An adjusting needle in an aluminium cylinder cap must never come out, even if someone keeps turning it under pressure. This part stops it. Its seat is a 9.8 mm hole; from the seat's floor the cap's outer face is 2.66 mm up, and the soft metal round the hole may be deformed. The needle's collar, 7.9 mm across, comes up against the part at the floor, while its 6.4 mm head passes through, turns freely and must stay reachable with a screwdriver. Turned hard against the stop, the needle jacks with about 1.6 kN. Nothing may stand above the cap's face. Each cylinder has two, so 20,000 a year.

A small ring with close diameters and a shaped shoulder is quick to turn and part off from C360 brass bar, all in one chucking.

The bore is 6.7 mm, 0.15 mm a side round the needle's head. The collar is caught over 0.6 mm all round: π/4 × (7.9² − 6.7²) = 13.8 mm², so 1.6 kN presses with 116 MPa.

The outside is 9.87 mm, a press fit of 0.07 mm that holds the ring in place during assembly. The press alone isn't trusted with the jacking load. Between 1.25 and 1.65 mm of height the outside slopes in to 9.1 mm, and the cap's rim is staked over that shoulder. The lip should hold over 3 kN, which is to be tested.

The ring is 2.5 mm high, so it ends 0.16 mm below the cap's face.

CAD program (build123d, mm):

```python
"""Needle retainer. Pressed in over the needle's collar and staked under the cap's rim, so that the needle can't be unscrewed and blown out."""

from build123d import *

RETAINER_SEAT_D, RETAINER_LEVEL = 9.8, 29.5
STAKE_D, STAKE_LEVEL = 11.4, 31.8  # the ring punch's print round the retainer
LIP_D, LIP_ROOT = 9.1, 30.8  # the lip that it closes over the retainer's shoulder
NEEDLE_HEAD_D = 6.4
RETAINER_D, RETAINER_BORE, RETAINER_LEN = RETAINER_SEAT_D + 0.07, NEEDLE_HEAD_D + 0.3, 2.5
STAKED_LIP = [(RETAINER_SEAT_D / 2, LIP_ROOT), (LIP_D / 2, LIP_ROOT + (RETAINER_SEAT_D - LIP_D) / 2), (LIP_D / 2, STAKE_LEVEL), (STAKE_D / 2, STAKE_LEVEL), (STAKE_D / 2, LIP_ROOT)]
RETAINER_OUTSIDE = [(LIP_D / 2, RETAINER_LEN), (LIP_D / 2, STAKED_LIP[1][1] - RETAINER_LEVEL), (RETAINER_D / 2, LIP_ROOT - RETAINER_LEVEL - 0.05), (RETAINER_D / 2, 0.4), (RETAINER_D / 2 - 0.25, 0)]


def section(points):
    """A half section in the XZ plane, to be revolved about Z."""
    with BuildSketch(Plane.XZ) as half:
        Polygon(*[p[:2] for p in points], align=None)
        for r, z, corner in (p for p in points if len(p) == 3):
            fillet(half.vertices().sort_by_distance((r, z, 0))[0], corner)
    return half.sketch


with BuildPart() as ring:
    revolve(section([(RETAINER_BORE / 2, RETAINER_LEN), *RETAINER_OUTSIDE, (RETAINER_BORE / 2, 0)]), Axis.Z)

result = ring.part
```
